Where the encoder cable leaves a motor's rear cover, something has to keep water out and stop the cable bending sharply at the edge.

Requirements, measured in mm from the cover's flat outlet face:
- The cable is round, 4.7 across, and leaves square to the face through a 5 hole.
- A 2 thick clamp plate is screwed flat on the face. It has a 6.6 hole, and on its underside a recess 9.2 across and 0.8 deep.
- The piece must seal both to the cable and to the face, to IP67, and stay put when the cable is pulled.
- Oil and coolant splash; the cover gets hot.
- It may stand up to 6 above the face.
- 20,000 a year.

Both seals come from squeezing rubber into room that is slightly too small. NBR stands oil, and a shut mould with a core pin forms the piece in one go.

The rim is 8.6 mm across and 1 mm thick in a recess 0.8 mm deep, so the clamp presses it a fifth flatter against the face. It also keeps the bush from being pulled out through the plate.

The bore is 4.3 mm. With the 4.7 mm cable inside and the plate's 6.6 mm hole outside, the wall shrinks from 1.15 to 0.95 mm, a sixth, which grips the jacket. Glue keeps the cable from slipping through.

The neck runs on to 4.5 mm, 2.5 mm beyond the plate, and tapers slightly. There it is free to give, so the cable does not bend over the plate's edge.

The part in CadQuery (millimetres):

```python
"""Cable bush."""

import cadquery as cq

CLAMP_T = 2
BUSH_D = 6.6
BUSH_H = 4.5
BUSH_RIM_D = 8.6
BUSH_RIM_T = 1
BUSH_BORE = 4.3  # squeezed a sixth by the cable, to whose jacket it is glued

bush = (
    cq.Workplane("XZ")
    .polyline([
        (BUSH_BORE / 2, 0),
        (BUSH_RIM_D / 2, 0),
        (BUSH_RIM_D / 2, BUSH_RIM_T),
        (BUSH_D / 2, BUSH_RIM_T),
        (BUSH_D / 2, CLAMP_T),
        (BUSH_D / 2 - 0.1, BUSH_H),
        (BUSH_BORE / 2, BUSH_H),
    ])
    .close()
    .revolve(360, (0, 0, 0), (0, 1, 0))
)

result = bush
```
